A pneumatic slide's carriage runs on two parallel round shafts that are held only at their ends. Design one shaft.

- Ends: each sits in a 15.875 mm bore, 6.35 mm deep, in an end bar. The bars' inner faces are to stand 226.06 mm apart, set by the shaft.
- A 5/16-24 screw through each bar pulls it against the shaft and reaches 15.4 mm past the shaft's end face.
- Two linear ball bearings for a 5/8 in shaft, 57 mm apart, run directly on it, with rubber wipers beside them. They are pushed on over the end.
- Load: 178 N from each bearing, worst at mid-span. Sag must stay under 0.2 mm, with some of that left for bearings and seats.
- About 488 km of travel a year, indoors, in dry dust.
- 1,000 a year.

Balls running directly on the surface call for hard, ground steel, and that is sold ready made. I take case-hardened shafting of 15.85 mm, the size for 5/8 in ball bearings. Only its ends are worked: faced, chamfered and tapped in the soft core.

Simply supported, it sags 0.12 mm under the two 178 N loads and leaves 0.08 mm for the rest. A 12.7 mm shaft would sag 0.30 mm.

The length is the span plus both seats, 226.06 + 2 × 6.35 = 238.76 mm. The end faces then bottom in the bars and fix their distance, so facing to length is the cut that matters. Each thread is 19 mm deep, so the screw clamps before it runs out of thread. The 0.8 mm chamfers lead the shaft into its seats and past the wiper lips.

CAD program (build123d, mm):

```python
"""Guide shaft."""

from collections import namedtuple
from build123d import *

INCH = 25.4
Thread = namedtuple("Thread", "name d pitch drill")
UNF_5_16 = Thread("5/16-24 UNF", 5 / 16 * INCH, INCH / 24, 6.9)
TAP_RUN = 3  # pitches that a blind hole is drilled past its thread
EDGE = 0.3  # broken edge
LEAD = 0.4  # lead-in at the mouth of a hole
STROKE = 4 * INCH
END_GAP = INCH / 4  # carriage to bar at each end of the full stroke
CARRIAGE_L = 4.40 * INCH
SPAN = CARRIAGE_L + STROKE + 2 * END_GAP  # between the bars
PILOT_DEPTH = INCH / 4
SHAFT_D = 0.624 * INCH  # class L shafting for 5/8 linear ball bearings, sold ground and 60 HRC at its skin
SHAFT_L = SPAN + 2 * PILOT_DEPTH
SHAFT_LEAD = 0.8
SHAFT_TAP = 0.75 * INCH
FOOT, HANGING = (Align.CENTER, Align.CENTER, Align.MIN), (Align.CENTER, Align.CENTER, Align.MAX)


def underside(z, places):
    """Hole places, given as (X, Y), on a face that looks down."""
    return [Location(Plane((x, y, z), z_dir=(0, 0, -1))) for x, y in places]


def topside(z, places):
    """Hole places, given as (X, Y), on a face that looks up."""
    return [Location((x, y, z)) for x, y in places]


def led_hole(d, depth, lead=LEAD):
    """A hole with a 45 degree lead-in, at the current places."""
    Cylinder(d / 2, depth, align=HANGING, mode=Mode.SUBTRACT)
    Cone(d / 2, d / 2 + lead, lead, align=HANGING, mode=Mode.SUBTRACT)


def tapped_hole(thread, depth):
    """A blind tapped hole, at the current places."""
    led_hole(thread.d, depth, EDGE)
    Hole(thread.drill / 2, depth + TAP_RUN * thread.pitch)


with BuildPart() as shaft:
    Cylinder(SHAFT_D / 2, SHAFT_L, align=FOOT)
    chamfer(shaft.edges().filter_by(GeomType.CIRCLE), SHAFT_LEAD)
    with Locations(*underside(0, [(0, 0)]), *topside(SHAFT_L, [(0, 0)])):
        tapped_hole(UNF_5_16, SHAFT_TAP)

result = shaft.part
```
